Two magnetic strips, 140 x 12 x 1 mm, must hang over a track's sensors from the top of a pallet. The datum is the edge where the pallet's back face meets a seat cut into its top; Y runs back over the track, Z up.

The seat is 60 mm wide, 29 mm deep from the back face and 8 mm below the pallet's top, with 5.5 mm corners and a 1.2 mm chamfer down each side of its mouth. It has M5 threads 19.5 mm each side at Y -9.5, and a 0.6 mm shim on it. The strips' undersides lie at Z 2.5, centred at Y 16 and 28.5. The inner one is glued in; the outer is on a bar 140 x 12 x 4 mm, with M3 threads in the middle and 55 mm each side.

For calibration the whole must shift 1.5 mm each way along the track, staying square, and the bar 1 mm against the inner strip. Oil must drip through at Y -5. A jolt can put 100 N upward on it at Y 7. 1,000 a year.

Staying square while it shifts is the main problem. A heel 7 mm long reaches down to the seat's level and slides along the pallet's back face, so it guides the bracket on both sides of the seat.

The tongue is 56 mm wide in the 60 mm seat, and its screw slots allow 1.9 mm each way. Low-head screws on washers sit 5 mm deep, below the top. A jolt of 100 N at the heel, levering about the tongue's end, pulls them with 100 × 35 / 18.5 = 190 N together.

Behind the heel the plate is 7.5 mm thick. A shallow recess seats the inner strip flush, and a deeper one takes the bar under a 2.5 mm roof, with slots for 1.2 mm of shift each way. Rounds of 2.5 mm in the recess's corners would stop the bar's square corners at 1 mm, and at 0.7 mm if it sits 0.2 mm off centre. So the corners of both recesses are milled to a 1.5 mm radius, which lets the bar go 1.4 mm even then, and the slots stop it first. A 2 mm hole in each end lets a pin push the bar. A 5 mm hole passes the oil.

Heel, tongue and recesses must agree in height, so I mill them from one piece of 6061 in two set-ups.

CAD program (build123d, mm):

```python
"""Encoder bracket."""

import math
from build123d import *

SIDES = (-1, 1)
UP = (0, 0, 1)
CLEARANCE = {3: 3.4, 5: 5.5, 6: 6.6}
DRILL_POINT = 118
TONGUE_T, TONGUE_W, TONGUE_L, TONGUE_R = 8, 56, 28, 5.5
TONGUE_ROOT_R = 1.6
SHIM_T = 0.6
BRACKET_W, BRACKET_L, BRACKET_T, BRACKET_R = 148, 37, 10, 2
BRACKET_EDGE, BRACKET_BROW, HEEL_L, HEEL_H = 1.5, 2, 7, 2.5
TONGUE_SCREW_X = 19.5
TONGUE_SCREW_Y = -9.5
TONGUE_SINK_D, TONGUE_SINK_DEPTH, TONGUE_SHIFT = 11, 5, 3
TONGUE_SLOT_W = 5.8  # wide enough for the heel to find the body
OIL_Y, OIL_D = -5, 5
STRIP_W = 12
STRIP_T = 1
INNER_STRIP_Y = 16
OUTER_STRIP_Y = 28.5
STRIP_ROOM_L, STRIP_PLAY, STRIP_ROOM_R, CARRIER_T = 144, 0.5, 1.5, 4  # rounds small enough to clear the bar's square corners as it shifts
CARRIER_SCREWS = (-55, 0, 55)
CARRIER_THREAD = 3
CARRIER_SHIFT = 2  # slots under the washers
TRIM_D, TRIM_Z = 2, 5


def box(u0, u1, v0, v1, r=0):
    return [(u0, v0, r), (u1, v0, r), (u1, v1, r), (u0, v1, r)]


def centred(u, v, width, height, r=0):
    return box(u - width / 2, u + width / 2, v - height / 2, v + height / 2, r)


def handed(corners, side):
    return [(side * u, v, r) for u, v, r in corners]


def symmetric(half):
    return half + handed(half, -1)[::-1]


TONGUE = [(TONGUE_W / 2, -TONGUE_L, TONGUE_R), (TONGUE_W / 2, 0, TONGUE_ROOT_R)]
VISOR = [(BRACKET_W / 2, 0, 0), (BRACKET_W / 2, BRACKET_L, BRACKET_R)]
STRIP_EDGE = STRIP_W / 2 + STRIP_PLAY
STRIP_ROOM = box(-STRIP_ROOM_L / 2, STRIP_ROOM_L / 2, INNER_STRIP_Y - STRIP_EDGE, OUTER_STRIP_Y + STRIP_EDGE, STRIP_ROOM_R)
CARRIER_ROOM = centred(0, OUTER_STRIP_Y, STRIP_ROOM_L, 2 * STRIP_EDGE, STRIP_ROOM_R)


def outline(corners):
    """A sketch through the corners, each rounded to its radius."""
    with BuildSketch() as sketch:
        Polygon(*[(u, v) for u, v, _ in corners], align=None)
        for u, v, r in corners:
            if r:
                fillet(sketch.vertices().sort_by_distance((u, v, 0))[0], r)
    return sketch.sketch


def turned(half_section):
    """A solid about Z from corners (radius, z, rounding)."""
    with BuildPart() as part:
        revolve(Plane.XZ * outline(half_section), Axis.Z)
    return part.part


def point_length(d):
    return d / 2 / math.tan(math.radians(DRILL_POINT / 2))


def bore(*steps, lead=0.0, point=False):
    """A stepped hole down from z = 0; steps are (diameter, depth)."""
    corners, top = [(0, 0, 0)], lead
    if lead:
        corners.append((steps[0][0] / 2 + lead, 0, 0))
    for d, depth in steps:
        corners += [(d / 2, -top, 0), (d / 2, -depth, 0)]
        top = depth
    return turned(corners + [(0, -top - point * point_length(steps[-1][0]), 0)])


def facing(point, way):
    """The place at point whose +Z looks that way."""
    return Plane(point, z_dir=way).location


def sink(hole, way, *points):
    """Cuts the hole at each point, in a face that looks that way."""
    add([facing(p, way) * hole for p in points], mode=Mode.SUBTRACT)


with BuildPart() as bracket:
    extrude(outline(symmetric(VISOR)), BRACKET_T, dir=UP)
    chamfer(bracket.faces().sort_by(Axis.Z)[-1].edges().sort_by(Axis.Y)[1:], BRACKET_EDGE)
    extrude(outline(symmetric(TONGUE + VISOR)), TONGUE_T, dir=UP)
    with BuildSketch(Plane.YZ):
        with Locations((0, BRACKET_T)):
            RegularPolygon(BRACKET_BROW, 4)
        Rectangle(TONGUE_L, SHIM_T, align=(Align.MAX, Align.MIN))  # room for the shim
        with Locations((HEEL_L, 0)):
            Rectangle(BRACKET_L, HEEL_H, align=Align.MIN)
    extrude(amount=BRACKET_W, both=True, mode=Mode.SUBTRACT)

    # Slots let the bracket shift along the track when the pallet is calibrated
    for width, depth in (TONGUE_SINK_D, TONGUE_SINK_DEPTH), (TONGUE_SLOT_W, TONGUE_T):
        with BuildSketch(Plane.XY.offset(TONGUE_T)):
            with Locations(*[(s * TONGUE_SCREW_X, TONGUE_SCREW_Y) for s in SIDES]):
                SlotCenterToCenter(TONGUE_SHIFT, width)
        extrude(amount=-depth, mode=Mode.SUBTRACT)
    sink(bore((OIL_D, TONGUE_T)), UP, (0, OIL_Y, TONGUE_T))

    # Seats of the inner strip and of the outer strip's carrier
    extrude(outline(STRIP_ROOM), HEEL_H + STRIP_T, dir=UP, mode=Mode.SUBTRACT)
    extrude(outline(CARRIER_ROOM), HEEL_H + STRIP_T + CARRIER_T, dir=UP, mode=Mode.SUBTRACT)
    with BuildSketch():
        with Locations(*[(x, OUTER_STRIP_Y) for x in CARRIER_SCREWS]):
            SlotCenterToCenter(CARRIER_SHIFT, CLEARANCE[CARRIER_THREAD])
    extrude(amount=BRACKET_T, mode=Mode.SUBTRACT)
    for s in SIDES:
        sink(bore((TRIM_D, BRACKET_W / 2)), (s, 0, 0), (s * BRACKET_W / 2, OUTER_STRIP_Y, TRIM_Z))

result = bracket.part
```
